- Gives a technician's probe a firm place to touch a signal on a control card.
- Stands in a 1.0 mm hole in a card 1.6 mm thick and is soldered from below. Datum: the hole's centre, on the top face.
- The card's edge is 3.6 mm away, and a rack guide covers the outer 2.5 mm of it. The next pin is 5.5 mm away.
- A probe presses down with about 5 N, which the solder should not have to carry.
- Up to 2 mm may show below the card.
- 600 a year.

To keep the probe's push off the solder, the pin has a collar that rests on the card. The guide leaves a radius of 3.6 − 2.5 = 1.1 mm. A collar of 1.8 mm diameter stays 0.2 mm clear of it, or 0.1 mm if the pin sits off-centre, and overlaps the hole by about 0.4 mm all round. Its bearing area is 1.76 mm², so 5 N presses with under 3 MPa.

The stem is 0.8 mm thick, which leaves 0.2 mm of play for solder without letting the pin tilt much. It ends 1.3 mm below the card.

The collar is 1.4 mm high. Above it the pin tapers to a 0.4 mm tip at 2.8 mm, so a probe can touch the cone from any side.

Every section is round, so the pin is turned from free-cutting brass and tinned for soldering. It is a stock part.

The part in CadQuery (millimetres):

```python
"""Test pin."""

import cadquery as cq

BOARD_T = 1.6
LEAD_OUT = 1.3  # trimmed leads under the board
LEAD_END = -BOARD_T - LEAD_OUT  # every part is drawn with the board's top at z = 0
POST_D = 0.8
POST_H = 2.8
POST_COLLAR_D = 1.8
POST_COLLAR_H = 1.4

pin = (
    cq.Workplane("XZ")
    .polyline([
        (0, LEAD_END), (POST_D / 2, LEAD_END), (POST_D / 2, 0), (POST_COLLAR_D / 2, 0),
        (POST_COLLAR_D / 2, POST_COLLAR_H), (POST_D / 4, POST_H), (0, POST_H),
    ])
    .close()
    .revolve(360, (0, 0, 0), (0, 1, 0))
)

result = pin
```
